Inside the lid of a heated shaker, two hinges and a 3.2 mm cable need hiding from users and splashes. The cover travels with the lid, which opens past 90°. Datum: hinge axis at mid-width, lid shut, y to the rear.

- Lid bosses: M2.5 threads at (±39, −6), faces at z = −4.
- Hinges and their webs: within x ±68, lowest point z = −3.5.
- Base below: ridge at z = −8; fixed bosses start at y = 3.7.
- Heated plate, up to 80 °C: rear edge y = −26, underside z = 27. The cable comes over this edge and leaves to the rear at x = 20.
- Lid: rear wall at y = 3.6, leaning forward 1°; a roof rib hangs down to z = 35.5.

The visible side is wiped with 70% ethanol. 2,000 a year.

The cover is a trough, open at the top and rear, where the lid itself closes it and the cable passes. It is injection moulded in PC-ABS V0 with 2 mm walls. The front slopes and the ends lean out 1°, so it leaves the mould in one straight pull.

- **Floor.** It lies between z = −6 and −4: 0.5 mm under the hinges and 2 mm above the ridge. It ends at y = 3.2, 0.5 mm short of the fixed bosses.
- **Ends.** The cover is 140.6 mm wide at the bottom, so its end walls pass just outside the hinge webs. They rise to z = 35, 0.5 mm below the rib.
- **Lip.** The front wall ends in a lip that reaches forward to y = −25.5. It narrows the view into the trough, but stays 0.5 mm behind and 2 mm below the hot plate.
- **Screws.** Two M2.5 screws are countersunk, which keeps the wiped face flat.

The model, in FreeCAD:

```python
"""Hinge cover."""

import math
import FreeCAD as App
import Part
from FreeCAD import Vector

LID_TOP = 41
LID_PLATE_Z = 27
COVER_HALF, COVER_WALL, COVER_Z, COVER_STEP, COVER_SCREWS = 71, 2, -6, 0.5, [(-39, -6), (39, -6)]
SUNK = {2: (2.4, 4.5), 2.5: (2.9, 5.6), 3: (3.4, 6.7), 4: (4.5, 9)}  # clearance hole and ISO 10642 head


def slope(angle):
    return math.tan(math.radians(angle))


def prism(points, direction):
    return Part.Face(Part.makePolygon(points + points[:1])).extrude(direction)


def countersink(size, depth, position):
    """A screw hole going up from its head at position."""
    radius, head = SUNK[size][0] / 2, SUNK[size][1] / 2
    hole = Part.makeCylinder(radius, depth, position)
    return hole.fuse(Part.makeCone(head, radius, head - radius, position))


def across(outline, half=200):
    """A side profile (y, z), drawn out along x."""
    return prism([Vector(-half, y, z) for y, z in outline], Vector(2 * half, 0, 0))


def tapered(half, z0, z1, lean, inset):
    """A box whose sides lean in above z0; inset moves these two faces inward."""
    low, high = (half - inset / math.cos(math.radians(lean)) - h * slope(lean) for h in (0, z1 - z0))
    outline = [(-low, z0), (low, z0), (high, z1), (-high, z1)]
    return prism([Vector(x, -50, z) for x, z in outline], Vector(0, 100, 0))


COVER_FACE = [(3.2, COVER_Z + COVER_STEP), (0, COVER_Z + COVER_STEP), (-0.3, COVER_Z), (-13, COVER_Z), (-19, LID_PLATE_Z - 4), (-25.5, LID_PLATE_Z - 4)]
COVER_EDGE = [(-25.5, LID_PLATE_Z - 2), (-17.4, LID_PLATE_Z - 2), (-16, 35), (-3, 35), (2, 28), (3.1, -4)]


def cover_outside():
    outside = across(COVER_FACE + COVER_EDGE).common(tapered(COVER_HALF - 0.7, COVER_Z, LID_TOP, -1, 0))
    edges = [e for e in outside.Edges if e.CenterOfMass.z < COVER_Z + 0.1 and e.CenterOfMass.y < -12]
    outside = outside.makeFillet(1, edges)
    for x, y in COVER_SCREWS:
        outside = outside.cut(countersink(2.5, COVER_WALL, Vector(x, y, COVER_Z)))
    return outside


room = across([(10, COVER_Z + COVER_WALL), (10, LID_TOP), (-17.4, LID_TOP), COVER_EDGE[1], (-11.4, COVER_Z + COVER_WALL)])
room = room.common(tapered(COVER_HALF - 0.7, COVER_Z, LID_TOP, -1, COVER_WALL))
cover = cover_outside().cut(room).removeSplitter()

result = cover
Part.show(result)
```
